Behind the spinning weapon of a small combat robot, a wall must keep debris out of the electronics. It must stand up by itself with the lid off, and go in one way only. With x rearward from the weapon's axis, y right and z up, floor and lid lie at z = ±25 mm, each with a groove 2.4 mm wide and 2.7 mm deep at x = 41 to 43.4, y = −72.2 to 46.2; a land blocks the lower groove from y = −49.8 to −38.2. Two upright fins, 2 mm thick from x = 43.4, stand at y = −83.5 to −80.3 and 46.5 to 49.7, from the floor up to z = 5. The left one grows from the side wall at y = −83.5, the right one from a post at y = 49.7; beyond the post is an opening up to y = 83.5, where the weapon's belt runs within y = 68 to 78.5 and a 2.5 mm hex key must reach the belt's tensioning screw at y = 56, z = −20.5. The weapon sweeps a radius of 38.1 mm. Between y = −78 and −4 a battery bay's edge at x = 50.8 may bow 5 mm forward in a crash and must not touch the wall. Two are needed a year.

Nothing bears on this wall in normal use, so it can be thin: 2 mm of printed PA12, with its smooth face 3.1 mm clear of the weapon. Five ribs behind it, 1.6 mm wide and 2 mm high, stiffen the sheet. They end at x = 45.2 mm, which leaves 0.6 mm when the battery bay bows fully. The wall ends at y = 49.5 mm, so it doesn't yet keep debris out: the 34 mm from there to y = 83.5 mm are open. The sheet must run on past its right hook to y = 67 mm, 1 mm short of the belt's room, with a 3.4 mm hole for the hex key. That leaves 16.5 mm for the belt. The motor's pulley stands behind this gap, but pieces under 7 mm can still fly past it.

Tenons 2.5 mm high enter both grooves, with chamfered edges to find them. The lower tenon is parted from y = −50 to −38 to pass the land. Turned round or upside down, the wall meets the land and won't seat.

With the lid off, the lower tenon alone would let the wall tip. Each end therefore has a hook that slides down a fin from above. The hooks reach from the floor to z = 5 mm, so they hold the fins over 30 mm of height, with 0.2 mm of play. Printing gives hooks, ribs and tenons in one piece without tooling.

The part in build123d (millimetres):

```python
"""Front wall. x = 0 is the smooth face toward the weapon, 41.2 behind the weapon's axis."""

from build123d import *

HALF_H = 25
PLAY = 0.2
LEAD_IN = 0.5
RIB = 1.6
WALL_END_Y = 49.5
WALL_T, TENON_Y, TENON_H, WALL_RIB_H = 2, (-72, 46), 2.5, 2
KEY_GAP_Y = (-50, -38)  # parts the lower tenon, so that the wall seats one way only
FIN_T, FIN_W, FIN_Z = 2, 3, 5  # the two upright fins, round which the wall's ends hook
UP_Y = 83.5
CUT = Mode.SUBTRACT


def level(z):
    return Plane.XY.offset(z)


def span(x0, x1, y0, y1, mode=Mode.ADD):
    """A rectangle between its limits, in the open sketch."""
    with Locations(((x0 + x1) / 2, (y0 + y1) / 2)):
        Rectangle(abs(x1 - x0), abs(y1 - y0), mode=mode)


start_y, toe_x = PLAY - UP_Y, WALL_T + FIN_T + 2 * PLAY
ribbed = WALL_END_Y - start_y - 2 * (FIN_W + PLAY)
with BuildPart() as wall:
    with BuildSketch(Plane.YZ):
        span(*TENON_Y, -HALF_H - TENON_H, HALF_H + TENON_H)
        span(*KEY_GAP_Y, -HALF_H - TENON_H, -HALF_H, mode=CUT)
    extrude(amount=WALL_T)
    chamfer(wall.edges().group_by(Axis.Z)[0] + wall.edges().group_by(Axis.Z)[-1], LEAD_IN)
    with BuildSketch(Plane.YZ):
        span(start_y, WALL_END_Y, -HALF_H, HALF_H)
    extrude(amount=WALL_T)
    with BuildSketch(Plane.YZ.offset(WALL_T)):  # ribs
        with Locations(((start_y + WALL_END_Y) / 2, 0)):
            with GridLocations((ribbed - RIB) / 4, 0, 5, 1):
                Rectangle(RIB, 2 * HALF_H)
    extrude(amount=WALL_RIB_H)
    with BuildSketch(level(-HALF_H)):  # hooks that slide down the fins
        for y, k in ((start_y, 1), (WALL_END_Y, -1)):
            span(WALL_T, toe_x + RIB, y, y + k * (FIN_W + PLAY + RIB))
            span(WALL_T, toe_x, y, y + k * (FIN_W + PLAY), mode=CUT)
    extrude(amount=HALF_H + FIN_Z)

result = wall.part
```
